- Job: joins a swivel castor to the foot of each leg of a powered care bed.
- Leg: square steel tube 40 by 40 mm, wall 1.5 mm, outer corner radius 3 mm, open at the bottom. The joint is permanent.
- Castor: M12 stem, 25 mm long, screwed in from below. Around the stem a flat face of 48 mm diameter seats against this part.
- Load: 1.3 kN upward when the loaded bed stands on three castors. The wheel trails the stem by 35 mm, which adds a moment of 46 N m from any direction.
- Indoors, with wet cleaning.
- 80 a year.

The part has to turn a thin square tube into a solid M12 seat. It is round and needs a concentric thread, so I turn it from S235 bar, which welds to the leg and takes its powder coat.

A 36.5 mm spigot, 20 mm long, enters the tube's 37 mm bore and centres the socket before welding. Below it a flange of 55 mm by 10 mm closes the tube. The tube measures about 54 mm across its rounded corners, so the flange covers them, and it leaves a ledge for the weld that is 7.5 mm wide at the middle of each flat side and narrows to about 0.5 mm at the corners.

The thread runs through all 30 mm. The 25 mm stem therefore engages fully, about twice its diameter, and cannot bottom. The castor's 48 mm face lands wholly on the flange, which takes the 46 N m as pressure at its rim instead of bending the stem alone. The flange's lower edge and the spigot's end have 1 mm chamfers.

The part in CadQuery (millimetres):

```python
"""Castor socket."""

import cadquery as cq

SOCKET_D, SOCKET_H, SPIGOT_D, SPIGOT_H = 55, 10, 36.5, 20

result = (
    cq.Workplane("XY")
    .circle(SOCKET_D / 2)
    .extrude(SOCKET_H)
    .faces("<Z")
    .edges()
    .chamfer(1)
    .faces(">Z")
    .workplane()
    .circle(SPIGOT_D / 2)
    .extrude(SPIGOT_H)
    .faces(">Z")
    .edges()
    .chamfer(1)
    .faces(">Z")
    .workplane()
    .hole(12)  # M12 castor stem
)
```
